A 5 GHz stub aerial stands on a robot's plastic lid, which is 3.6 mm thick. It needs a conducting surface beneath it, and the lid needs backing there, because a branch may push the aerial's tip, 86 mm up, with 20 N.

Measure from the aerial's axis. Its M12 barrel comes down through the lid and is held by a nut 18 mm across flats, which is also its electrical contact. Four M3 screws come through the lid on a 52 mm circle, the first straight to one side.

Under the lid, two stiffeners run fore and aft, with their near faces 43 mm to each side. A cross rib passes 23 mm behind the axis. Within 28 mm of the centre line it leaves at least 5 mm below the lid, and within 8 mm of that line 11 mm.

The space is dry. One per robot, 100 a year.

One disc can do both jobs. A quarter wave at 5.2 GHz is 300 / 5.2 / 4 = 14 mm, and a 70 mm disc reaches 35 mm from the axis, so it is ample as a ground plane. It also stays 8 mm clear of the stiffeners.

For backing, the same diameter leaves 9 mm of metal outside the screw circle. The push of 20 N at 86 mm is 1.7 N·m, and it now spreads over 70 mm of plastic instead of an 18 mm nut.

I cut it by laser from 1.52 mm 5052 sheet, thin enough to pass over the cross rib. The rear screw stands 26 mm behind the axis, so its nut lies partly over that rib. An M3 x 12 screw ends 8.4 mm below the lid, and the rib leaves 11 mm there. The disc has a 12.5 mm hole for the barrel and four 3.4 mm holes for the screws. It stays uncoated, because paint under the nut would break the contact.

CAD program (build123d, mm):

```python
"""Ground plane. Under the stub aerial."""

from math import cos, radians, sin
from build123d import *

SIDES = (1, -1)  # left, right
THIN = 1.52
FITTINGS = {"Whip aerial": (120, 15, 8), "Stub aerial": (0, 287, 12), "Satellite puck": (0, 184, 12), "Beacon": (0, 416, 12), "Climate sensor": (38, -152, 12),
            "Gas sensor": (-38, -146, 20), "Microphone": (107, -63, 12), "Lid vent": (128, 404, 12)}  # x, y, thread
STUB_PCD, GAS_PITCH, GAS_MIDDLE = 52, (52, 64), (-3, -19)  # the screws round the stub aerial and the gas sensor
ADD = Mode.ADD
CUT = Mode.SUBTRACT
CENTRE = [(0, 0)]
CLEAR = {2: 2.4, 3: 3.4, 4: 4.5, 5: 5.5, 6: 6.6, 8: 9}


def polar(r, angle):
    return r * cos(radians(angle)), r * sin(radians(angle))


def circle_of(count, pcd, start=45):
    return [polar(pcd / 2, start + k * 360 / count) for k in range(count)]


def square_of(a, b=None, at=(0, 0)):
    return [(at[0] + i * a / 2, at[1] + k * (b or a) / 2) for i in SIDES for k in SIDES]


def rod(d, z0, z1, spots=CENTRE, plane=Plane.XY, mode=ADD):
    with Locations(*[plane.location * Pos(x, y, (z0 + z1) / 2) for x, y in spots]):
        Cylinder(d / 2, abs(z1 - z0), mode=mode)


def hole(d, z0, z1, spots=CENTRE, plane=Plane.XY):
    rod(d, z0, z1, spots, plane, CUT)


PLATE_HOLES = {"Stub aerial": circle_of(4, STUB_PCD, 0), "Gas sensor": square_of(*GAS_PITCH, GAS_MIDDLE)}

with BuildPart() as plate:
    rod(STUB_PCD + 18, 0, THIN)
    hole(FITTINGS["Stub aerial"][2] + 0.5, 0, THIN)
    hole(CLEAR[3], 0, THIN, PLATE_HOLES["Stub aerial"])

result = plate.part
```
